A truck-mounted steel tool box needs a bottom that ties its walls together, takes four M10 mounting bolts at 460 x 300 mm, with their washers on two 40 mm wide channels welded to the floor from front to back, and forms the sill under the lower drawer. Measured from the centre of its underside, the end walls' inner faces are at 348.5 mm each side and the back wall's is 201 mm behind; at front and back, 1.5 mm thick returns of the end walls have their outer faces 201 mm from the centre and leave 640 mm between them, and the drawer's underside runs 56 mm up. Two 1.5 mm thick drawer runners end at the sill with their inner faces 285 mm from the centre, each with a 12 mm high tab centred 40.5 mm up and a load of 135 N, and beside them the moving slide parts pass out between 257 and 282.5 mm, from 32.5 mm up; 1,500 a year, outdoors.

One sheet can be floor, sill and weld flanges at once, so I cut it by laser from 1.52 mm DC01 and fold up four flanges on the brake. It is welded in and powder coated with the shell.

The front flange is 53 mm high, 3 mm below the drawer, and 640 mm wide, so it lies flush between the returns. The other three are 20 mm, enough for a weld. At the four corners the floor runs on as narrow strips to meet the returns, where they are welded.

Slots of 1.7 x 12.2 mm in the sill place the runners' tabs. Each opens into a notch 31 mm wide, open at the top, with its floor 29.5 mm up. That leaves the moving slide parts 3 mm below and 3 mm on their inner side. The four bolt holes are 11 mm.

The sill is 29.5 mm high even at its notches, so with the bolts in, a floor without drains holds the spray that comes in there, up to 28 mm deep, and rusts. Six 8 mm holes let it out, 180 mm to the front and back of the centre: two on the middle line and two 300 mm out on each side. The channels part the floor into three bays, and each bay has a hole at its front and back.

The model, in CadQuery:

```python
"""Bottom."""

import cadquery as cq

T, BEND_R = 1.52, 1.5  # 16 gauge, and its inside radius
BEND = T + BEND_R
LENGTH = 700
DEPTH = 405
BACK = DEPTH / 2
RETURN = 30  # returns of the end walls
OPENING = LENGTH - 2 * RETURN
FLOOR_FLANGE = 20
BOLT_HOLE, BOLT_PITCH = 11, (460, 300)  # M10 mounting bolts, reached with the drawers unclipped
DRAIN_HOLE, DRAIN_PITCH = 8, (300, 360)  # two drains in each bay between the channels and the ends
PAN_PLAY = 3
DRAWER_Z = (168, 56)
SLIDE_H = 27
SLIDE_W = 10
MEMBER_H = 16
SLIDE_X = 285
SLIDE_Z = -15.5
TAB_H = 12
TAB_PLAY = 0.2
HANGER_FOOT = 18


def folded(plane, x, left, right, width):
    """A bent strip, centred on the plane: flat from -x to x, with a flange up at each end."""
    return (
        cq.Workplane(plane)
        .moveTo(-x, left)
        .lineTo(-x, BEND)
        .tangentArcPoint((BEND, -BEND))
        .lineTo(x - BEND, 0)
        .tangentArcPoint((BEND, BEND))
        .lineTo(x, right)
        .lineTo(x - T, right)
        .lineTo(x - T, BEND)
        .tangentArcPoint((-BEND_R, -BEND_R))
        .lineTo(-x + BEND, T)
        .tangentArcPoint((-BEND_R, BEND_R))
        .lineTo(-x + T, left)
        .close()
        .extrude(width / 2, both=True)
    )


def runner_slots(plane, z):
    """The slots that place the runners' tabs, and beside them the notches that the slides come out through."""
    slot_x = SLIDE_X + T / 2
    slots = (
        plane.pushPoints([(-slot_x, z), (slot_x, z)])
        .rect(T + TAB_PLAY, TAB_H + TAB_PLAY)
        .extrude(2 * T, both=True)
    )
    notch_w = SLIDE_W + HANGER_FOOT + PAN_PLAY
    notch_x = SLIDE_X - notch_w / 2
    notch_z = z - MEMBER_H / 2 - PAN_PLAY + SLIDE_H / 2
    notches = (
        plane.pushPoints([(-notch_x, notch_z), (notch_x, notch_z)])
        .rect(notch_w, SLIDE_H)
        .extrude(2 * T, both=True)
    )
    return slots.union(notches)


def floor(front_flange):
    """A floor with its flanges up: the front one lies flush between the returns."""
    x, y = LENGTH / 2 - T, BACK - T
    ends = folded("XZ", x, FLOOR_FLANGE, FLOOR_FLANGE, 2 * (y - BEND))
    sides = folded("YZ", y, front_flange, FLOOR_FLANGE, OPENING)
    corners = (  # the corners reach the returns, to be welded
        cq.Workplane("XY")
        .rarray(x - BEND + OPENING / 2 + T, 2 * (y - BEND) + BEND_R, 2, 2)
        .box(x - BEND - OPENING / 2 - T, BEND_R, T, centered=(True, True, False))
    )
    return ends.union(sides).union(corners)


front = cq.Workplane("XZ", origin=(0, T - BACK, 0))
bolt_holes = cq.Workplane("XY").rarray(*BOLT_PITCH, 2, 2).circle(BOLT_HOLE / 2).extrude(2 * T, both=True)
drains = cq.Workplane("XY").rarray(*DRAIN_PITCH, 3, 2).circle(DRAIN_HOLE / 2).extrude(2 * T, both=True)

result = (
    floor(DRAWER_Z[1] - PAN_PLAY)
    .cut(runner_slots(front, DRAWER_Z[1] + SLIDE_Z))
    .cut(bolt_holes)
    .cut(drains)
)
```
